At the rear of a robot joint's hollow motor, one piece must carry the rotor in its bearing, drive the brake's disc and hold an encoder ring. Heights are from the bearing's front face.

- Bearing: 60 x 78 x 10 mm; a puller must be able to take it off.
- Motor shaft: pilot 54 mm, ending at height 2. Six M4 x 50 screws on a 45 mm circle clamp piece and shaft to a gear, whose threads start 37.8 mm below the shaft's end; they need 7 mm of thread.
- Brake disc: 2.5 mm thick from height 13.7, bore 63.1 with two flats 60.06 apart. The brake's body has a 64 mm bore up to 29.7.
- Encoder ring: bore 56 H7, 2 mm thick, its face at 32.2.
- A 27 mm tube turns inside, with a 42 mm ring whose face is also at 32.2.
- 5 N·m of braking, 3000 rpm; dry; 200 a year.

The brake's thin disc decides the material. Its 5 N·m pass through two flats only 19 mm long and 2.5 mm thick, with about 33 MPa at the edges even before play narrows the contact, and it reverses. Quenched and tempered 42CrMo4 stands that; aluminium would soon be hammered loose.

Everything has to run true to the bearing, so the piece is turned from tube. The journal is 60.01 mm and the encoder's pilot 56.04, light press fits that a puller can undo. A 2 mm recess centres it on the shaft.

The web is 5.2 mm thick, which gives the M4 x 50 screws their 7 mm of thread. Their heads lie in a 53 mm well, where the inner ring also turns with 5.5 mm to spare. The bore of 36 mm clears the tube. Outside, the hub is 63 mm across, 0.5 mm clear of the brake's body, and the flats are milled 60 mm apart, which leaves 3.5 mm of wall.

The model, in build123d:

```python
"""Large brake hub. The rotor's rear journal, with two flats for the brake's disc and a pilot for the motor's encoder ring.

Here z runs rearward from the joint's mouth; the bearing's front face, from which the brief counts, is at z = 100.3.
"""

import math
from types import SimpleNamespace as Sizes
from build123d import *

STANDOFF = 8
LIP = 1
FLOAT = 0.3
BRAKE_SPIGOT = 1.4
HUB_FLAT = 1.5
HUB_PILOT = 2
RING_T = (2, 4)
RING_GRIP = 0.04
READ_GAP = 0.5
HEAD_SIZE = (14, 17, 3.5)
SHIM_T = 0.5
LID_T = 2.5


def socket_sizes(d, band, m, count, length):
    """The ring in which each link takes the next: a bore for its spigot, and sunk radial screws under a rubber band."""
    return Sizes(d=d, band=band, m=m, count=count, length=length, seat=d - 3, bore=d - 14)


BASE_SOCKET = socket_sizes(150, 14, 5, 12, 16)
XT60 = Sizes(pitch=7.2, reach=32, axis=4.1, wire=4)
LARGE_REAR = Sizes(d=106, posts=47.5, ring=(56, 64), inner_ring=42, bearing=(25, 32, 4), head=25, hole=26, sockets=27, bus=36, rise=22,
                   plugs={"tube": XT60, "branch": XT60}, terminal=Sizes(r=29, pitch=9.52, axis=7, depth=8))


def joint_sizes(**given):
    """A joint's places along its barrel, from the mouth toward the cap, worked out from its reducer, motor, bearing and brake."""
    j = Sizes(**given)
    j.mouth = j.gear.od + 1
    j.shoulder = j.gear.seat + j.flange_t
    j.input_end = j.gear.length - 1
    j.rotor_z = j.input_end + j.motor.offset
    j.stack_z = j.rotor_z + 2
    j.wall_z = j.stack_z + j.motor.stack + j.motor.coil + 1.5
    j.bearing_z = j.wall_z + LIP + FLOAT
    j.rear_z = j.bearing_z + j.bearing[2] + FLOAT + BRAKE_SPIGOT
    j.web_z = j.input_end + j.screws[2] - 2 * j.gear.in_m + 1
    j.brake_end = j.rear_z + j.brake.height
    j.track_z = j.brake_end + 0.5 + RING_T[0]
    j.lid_z = j.track_z + READ_GAP + HEAD_SIZE[2] + SHIM_T
    j.tube_end = j.lid_z + j.rear.bearing[2] + LIP
    j.board_z = j.lid_z + LID_T + STANDOFF
    return j


LARGE = joint_sizes(
    name="Large", d=150, wall=5, axis_z=98, branch=95.5, branch_d=149, blend=6, seam=50, crown=86, cap_m=3, cap_angles=[22.5 + 45 * k for k in range(8)], output=BASE_SOCKET, socket=BASE_SOCKET,
    flange_t=5, sleeve=122, can=121, web=9, tube=(27, 22), bearing=(60, 78, 10), hub=63, rear=LARGE_REAR, screws=(25, 16, 50), speed=180,
    gear=Sizes(size=32, od=142, t=11, pcd=132, m=5, body=115, depth=32.5, seat=25, length=65.5, bore=36, shaft=44, out=97, out_pcd=72, out_m=5,
               inlet=54, in_pcd=45, in_m=4, rated=280, peak=433, grams=(2900, 900, 400)),
    motor=Sizes(od=115, stack=25, coil=6.5, gap_d=87, bore=72, rim=2.8, slots=24, poles=28, offset=-0.5, torque=4.3, amps=28, core=2.6, lead=(48.5, 6), grams=(549, 370, 367)),
    brake=Sizes(od=104, height=18, torque=5, watts=12, grams=(620, 30)))
CLEAR = {2.5: 2.9, 3: 3.4, 4: 4.5, 5: 5.5, 6: 6.6, 8: 9, 10: 11}
CAP_HEAD = {2.5: 4.5, 3: 5.5, 4: 7, 5: 8.5, 6: 10, 8: 13, 10: 16}
HANGING = (Align.CENTER, Align.CENTER, Align.MAX)
Z = Vector(0, 0, 1)
BOTH = (-1, 1)


def on(point, normal=Z):
    """A place on a face; its z looks out of the work."""
    return Location(Plane(origin=point, z_dir=normal))


def polar(r, angle, z=0):
    return Vector(r * math.cos(math.radians(angle)), r * math.sin(math.radians(angle)), z)


def bolt_circle(pcd, count, z, normal=Z, start=0):
    return [on(polar(pcd / 2, start + 360 * k / count, z), normal) for k in range(count)]


def sunk(places, depth):
    return [place * Pos(0, 0, -depth) for place in places]


def outline(corners, plane=Plane.XY):
    """A closed sketch; a corner's third number is its radius."""
    with BuildSketch(plane) as sketch:
        Polygon(*[c[:2] for c in corners], align=None)
        for c in corners:
            if len(c) > 2:
                fillet(sketch.vertices().sort_by_distance((*c[:2], 0))[0], c[2])
    return sketch.sketch


def section(corners):
    """The half section of a turned piece, as (radius, z); a corner's third number is its chamfer."""
    points = []
    for k, c in enumerate(corners):
        here, ends = Vector(c[:2]), (corners[k - 1], corners[(k + 1) % len(corners)])
        points += [tuple(here + (Vector(e[:2]) - here).normalized() * c[2])[:2] for e in ends] if len(c) > 2 else [c]
    return outline(points, Plane.XZ)


def block(xs, ys, zs, mode=Mode.ADD):
    with Locations((sum(xs) / 2, sum(ys) / 2, sum(zs) / 2)):
        Box(*(abs(b - a) for a, b in (xs, ys, zs)), mode=mode)


def holes(places, d, depth):
    """Holes from each place inward, open a little outward for a curved face."""
    with Locations(*sunk(places, -0.3)):
        Cylinder(d / 2, depth + 0.3, align=HANGING, mode=Mode.SUBTRACT)


def rotor_screws(j, z):
    return bolt_circle(j.gear.in_pcd, 6, z)


j = LARGE

g, journal, pilot = j.gear, j.bearing[0] / 2 + 0.005, (j.rear.ring[0] + RING_GRIP) / 2
well, foot, collar, ring_z = max(g.in_pcd + CAP_HEAD[g.in_m] + 1, j.rear.inner_ring + 2) / 2, j.bearing_z + HUB_PILOT, j.bearing_z + j.bearing[2], j.track_z - RING_T[0]
with BuildPart() as hub:
    revolve(section([(g.bore / 2, foot), (g.inlet / 2 + 0.01, foot), (g.inlet / 2 + 0.01, j.bearing_z, 0.3), (journal, j.bearing_z, 0.4), (journal, collar), (j.hub / 2, collar),
                     (j.hub / 2, ring_z, 0.5), (pilot, ring_z), (pilot, j.track_z, 0.3), (well, j.track_z), (well, j.web_z), (g.bore / 2, j.web_z)]), Axis.Z)
    for s in BOTH:
        block((s * (j.hub / 2 - HUB_FLAT), s * j.hub), (-j.hub, j.hub), (j.rear_z + 1, j.track_z), Mode.SUBTRACT)
    holes(rotor_screws(j, j.web_z), CLEAR[g.in_m], j.web_z - foot)

result = hub.part
```
